A coil spring presses a cart's wheel arm down. Between the spring's lower end and the arm's seat goes a small part that keeps the two in line.

Requirements:
- Spring: 30 mm outside, 4 mm wire, closed end, up to 480 N.
- Seat: a plate 6 mm thick and 36 mm wide with a 22 mm hole under the spring. Nothing may stand out below the plate.
- An M8 rod runs upright through the middle of spring and seat. It is fixed to the body and doesn't move with the arm.
- The seat swings with the arm about a hinge 60 mm ahead of the rod and 18 mm below the seat's top face, from 6.5° down to 5° up. The rod must never be touched.
- The part is lifted in loose from above on the bench.
- Dry indoor use; 400 a year.

The part has to centre on two holes of 22 mm, the seat's and the spring's inside, so it gets a 21 mm spigot each way with a 30 mm flange between them. It is turned from free-cutting steel bar in one chucking, the rear spigot being cut with the parting blade, then tumbled and zinc plated.

The spigots are 5 mm long. The lower one stays 1 mm inside the 6 mm seat. Both have a 0.5 mm chamfer, so the cup drops in by hand. The flange is 2.5 mm thick and carries the whole coil.

The bore follows from the swing. The cup's upper end lies 25.5 mm above the hinge, and at 6.5° it moves 25.5 x 0.113 - 0.4 = 2.5 mm along the cart. A 16 mm bore leaves 4 mm around the 8 mm rod, so about 1 mm remains after the spigot's 0.5 mm of play.

CAD program (CadQuery, mm):

```python
"""Lower cup. A spigot each way, for the seat and for the spring; the bore leaves the rod free as the arm swings."""

import cadquery as cq

LEAD_IN = 0.5
SPRING_D = 30
CUP_SPIGOT = 21
CUP_SPIGOT_L = 5
CUP_FLANGE = 2.5
LOWER_CUP_BORE = 16

spigots = (
    cq.Workplane("XY")
    .cylinder(CUP_FLANGE + 2 * CUP_SPIGOT_L, CUP_SPIGOT / 2)
    .faces("<Z or >Z")
    .edges()
    .chamfer(LEAD_IN)
)

cup = (
    cq.Workplane("XY")
    .cylinder(CUP_FLANGE, SPRING_D / 2)
    .union(spigots)
    .faces(">Z")
    .workplane()
    .hole(LOWER_CUP_BORE)
)

result = cup
```
